Each goods level of the robot is split into two rooms' shares by an upright wall that staff can take out. We need 6,000 a year. Measure heights from the tray's floor and y backwards from the drive axle.

The tray's inside runs from y -206 to 122 in the middle, and its rim is 27.5 high. Two ribs on its floor form a groove 3.6 mm wide and 7 high, from y -195 to 111. The ceiling is at 297.5. Ribs 12 mm deep form a groove 3.8 wide there, from y -215 to 55. A lamp hangs from the ceiling down to 283.5, between y 68 and 92. The shut doors begin at y -259; on the upper level they lean back, to y -250 at 231 mm and y -239 at 291 mm.

Wall and tray come out together to the front, and the tray has to rise 5 mm over a rim first. Goods of 5 kg lean on the wall on 7 degree ramps. Ultraviolet light and wiping are daily business.

A flat wall in two grooves needs no mould: I laser-cut it from 3 mm white ASA sheet, which stands up to ultraviolet better than ABS. That leaves 0.6 mm of play in the lower groove and 0.8 in the upper. On the ramp 5 kg push with 5 x 9.81 x sin 7° = 6 N, and the wall is held at top and bottom.

The top edge is at 291.5 mm. It reaches 6 mm into the ceiling's groove and leaves 6 mm above, enough to lift the tray over its 5 mm rim. Behind y 60 the edge drops by 20 mm, which clears the lamp by 12, and by 7 when lifted.

The foot ends 5 mm short of the tray's walls. Above the tray's rim the wall reaches forward to y -240, so that little can slip across in front, and stays 19 mm off the lower level's doors. Over the top 60 mm the front edge leans back by 10, because the upper level's doors do so too: 9 mm remain there, where an upright edge would reach them. Its upper corner is rounded to 8 mm, for hands that reach in.

The part in CadQuery (millimetres):

```python
"""Divider."""

import cadquery as cq

THIN = 2.5
FLOOR = 249.5
CEILING = 549.5
PAN_RIM = 5
TRAY, TRAY_H, DIVIDER_T = (170, -210, 126), 30, 3

top, (_, front, back) = CEILING - FLOOR - THIN - PAN_RIM - 1, TRAY
side_view = [
    (front + 9, 0, 3), (back - 9, 0, 3), (back - 9, top - 20, 5), (60, top - 20, 3), (60, top, 3),
    (-230, top, 8), (-240, top - 60, 100), (-240, TRAY_H + 2, 8), (front + 9, TRAY_H + 2, 3),
]
divider = (
    cq.Workplane("YZ", origin=(-DIVIDER_T / 2, 0, 0))
    .polyline([(y, z) for y, z, _ in side_view])
    .close()
    .extrude(DIVIDER_T)
)
for y, z, radius in side_view:
    divider = divider.edges(cq.selectors.NearestToPointSelector((0, y, z))).fillet(radius)

result = divider
```
